A powered ankle frame lifts the wearer's heel by a cord that passes across under the foot, inside the sole of a running shoe. A bare cord would cut through the foam. This part lies in the sole and carries it. Datum: the floor, at the shoe's middle line.

- Cord: 3 mm, crossing 8 mm above the floor. Outside the shoe both ends turn up, 59 degrees away from the crossing line.
- Pull in each end: 510 N standing, 610 N with the toes fully down. The lift is 0.82 and 1.0 kN.
- Sole: foam, 26 mm thick and 86 to 88 mm wide here. Keep 8 mm of foam above the part and 3 mm below for a tread.
- Pressure on the foam: 0.35 MPa at most.
- The cord must be replaceable and must not chafe.
- 24 a year.

The foam sets the area. At 86 x 40 mm the saddle spans the sole and presses with 0.24 MPa standing and 0.29 MPa toes-down.

The cord runs in a 3.2 mm bore, through which a new one can be threaded. Each mouth flares with a 9 mm radius through 60 degrees, just more than the cord turns, so it never meets an edge. On that curve it presses with 610 N / (9 x 3 mm) = 23 MPa, which nylon bears.

The flare opens to 6.1 mm radius. In a 12 mm block with a central bore it would break through both faces. So the bore lies 2 mm below the middle: 1.9 mm of lip remains above the mouth's rim, and 6.4 mm where the flare begins. Only the lower face is notched, and it carries no lift.

The upright edges are rounded by 6 mm. PA12 from the powder printer forms the curved mouths directly, which a drill could not. But so long a bore prints tight and holds powder, and the cord has only 0.2 mm to spare: a 3.2 mm drill is run through it from both ends. The printed surface is grainy and would chafe the cord, so the mouths are then rubbed smooth with fine abrasive cloth.

CAD program (CadQuery, mm):

```python
"""Heel saddle."""

from math import cos, radians, sin
import cadquery as cq

HEEL_ROPE_AT = (-30, 8)
SADDLE, SADDLE_Z, SADDLE_BORE, SADDLE_MOUTH, SADDLE_WRAP = (86, 40, 12), 10, 3.2, 9, 60


def make_heel_saddle():
    """Bonded across the sole, it spreads the heel rope's lift over the foam, 0.24 MPa standing and 0.29 MPa with the toes fully down; the rope runs low in it and turns up under the thick lips of its flared mouths. The origin is the block's middle, 10 mm above the floor; x runs across the shoe and z up."""
    end, bore, low = SADDLE[0] / 2, SADDLE_BORE / 2, HEEL_ROPE_AT[1] - SADDLE_Z
    throat, rim = end - SADDLE_MOUTH * sin(radians(SADDLE_WRAP)), bore + SADDLE_MOUTH * (1 - cos(radians(SADDLE_WRAP)))
    rope_way = (
        cq.Workplane("XY", origin=(0, 0, low))
        .moveTo(-end, rim)
        .lineTo(-end, 0)
        .lineTo(end, 0)
        .lineTo(end, rim)
        .radiusArc((throat, bore), SADDLE_MOUTH)
        .lineTo(-throat, bore)
        .radiusArc((-end, rim), SADDLE_MOUTH)
        .close()
        .revolve(360, (0, 0, 0), (1, 0, 0))
    )
    return cq.Workplane("XY").box(*SADDLE).edges("|Z").fillet(6).cut(rope_way)


result = make_heel_saddle()
```
